Design the top of a vehicle's dashboard; one is needed.

- Datum: the centreline and the axis of a 30 mm cross tube that it lies on. "Ahead" means forward of that axis.
- Two 30 mm stays at ±90 mm also support it, running forward from the tube.
- It must roof a footwell 640 mm wide, whose front wall is 290 mm ahead.
- Cab walls are lowered round it: side faces at ±553 mm, front wall's inner face 208 mm ahead.
- Screw heads, 9.1 mm wide and 4 mm high, stand inside the side walls 80 and 120 mm ahead, and must pass it on the way down.
- Six 22 mm panel switches, 50 mm ahead: 380, 335, 150, 45 and 0 mm left, 45 mm right. A hand may hit one with 100 N.
- An instrument post, M8, 455 mm high, stands 220 mm left, 95 mm ahead.
- Fixing to the tube: 0 and ±390 mm.

Flat 2 mm 5052 sheet is enough for the switches, because the tube and stays lie close under them. A struck switch is 35 mm beyond the tube's edge. Over a 100 mm wide strip, 100 N × 35 mm gives about 52 MPa, well within this alloy.

The sheet alone is too weak for the post, which stands 80 mm beyond the tube's edge. The same hand at its top gives 100 N × 455 mm = 45.5 N m. Even over a 200 mm wide strip that is about 340 MPa, and this alloy yields at about 190 MPa. So the frame's designer is asked for a 30 × 30 × 2 mm steel tube under the post, 220 mm left, welded to the cross tube with their tops level and reaching 120 mm ahead. That tube sees only about 23 MPa at its root. It needs a sleeve of 9 mm bore welded through it 95 mm ahead, in line with the shelf's hole. The post's M8 × 45 bolt passes up through both, and 13 mm of it enters the post.

The outline comes from what surrounds it. The main part is 1,105 mm wide and leaves 0.5 mm to each cab wall. It runs just under the front wall. From there a 652 mm wide tongue goes on to 296 mm ahead and overhangs the footwell's walls by 6 mm.

Without relief, the screw heads would catch the edge as the cab comes down. Two notches on each side, 12 mm wide and 5 mm deep, let them by.

Laser cutting makes the outline, the 22.3 mm switch holes, the post's 9 mm hole and the three 5.5 mm fixing holes in one setting. The blank needs no bends.

The part in FreeCAD (millimetres):

```python
"""Dash shelf. Notched for the screws that pass it when the cab is lowered.

x points to the vehicle's left and y to its rear. The cross tube's axis lies at y = -370, and the shelf's underside at z = 0.
"""

import math
import FreeCAD as App
import Part
from FreeCAD import Vector

RAIL = 40
TUBE = 30
HALF_WIDTH = 553
CROSS_Y = (-370, 15, 400)
FOOTWELL_Y = -680
DASH_BOLTS_X = (-390, 0, 390)
FIREWALL_X = 320
SHEET = 2
CAB_FRONT = -578
SKIN = 1.5  # of the cab and its door
DASH_POST = (220, -465)
SWITCH_Y, SWITCHES = -420, {"Stop button": (380,), "Reset button": (335,), "Key switch": (150,), "Rotary switch": (45, 0, -45)}  # on the dash; the last are gear, hand or automatic, and lamps
FRONT_FLARE_BOLTS = ((-490, 880), (-450, 740))


def mirrored(half):
    """A whole outline from its half at positive u."""
    return [*half, *((-c[0], *c[1:]) for c in reversed(half) if c[0])]


def polygon(corners):
    """A face through corners (u, v) or (u, v, radius)."""
    points, runs, edges = [Vector(c[0], c[1], 0) for c in corners], [], []
    for k, corner in enumerate(corners):
        p, radius = points[k], corner[2] if len(corner) > 2 else 0
        if not radius:
            runs.append((p, None, p))
            continue
        back, on = (points[k - 1] - p).normalize(), (points[(k + 1) % len(points)] - p).normalize()
        half = back.getAngle(on) / 2
        middle = p + (back + on).normalize() * (radius / math.sin(half) - radius)
        runs.append((p + back * (radius / math.tan(half)), middle, p + on * (radius / math.tan(half))))
    for (start, middle, end), after in zip(runs, [*runs[1:], runs[0]]):
        if middle is not None:
            edges.append(Part.Arc(start, middle, end).toShape())
        if (after[0] - end).Length > 1e-6:
            edges.append(Part.LineSegment(end, after[0]).toShape())
    return Part.Face(Part.Wire(edges))


half = HALF_WIDTH - 0.5
notches = [c for y, _ in FRONT_FLARE_BOLTS for c in ((half, y - 6), (half - 5, y - 6, 2), (half - 5, y + 6, 2), (half, y + 6))]
tongue = [(FIREWALL_X + 6, FOOTWELL_Y + RAIL / 2 - 6, 8), (FIREWALL_X + 6, CAB_FRONT - SKIN, 3)]  # roofs the footwell
holes = [(*DASH_POST, 9), *((x, CROSS_Y[0], 5.5) for x in DASH_BOLTS_X), *((x, SWITCH_Y, 22.3) for xs in SWITCHES.values() for x in xs)]
outline = mirrored([*tongue, (half, CAB_FRONT - SKIN, 2), *notches, (half, CROSS_Y[0] + TUBE / 2, 2)])

part = polygon(outline).extrude(Vector(0, 0, SHEET))
for x, y, d in holes:
    part = part.cut(Part.makeCylinder(d / 2, SHEET + 2, Vector(x, y, -1)))

result = part
Part.show(result)
```
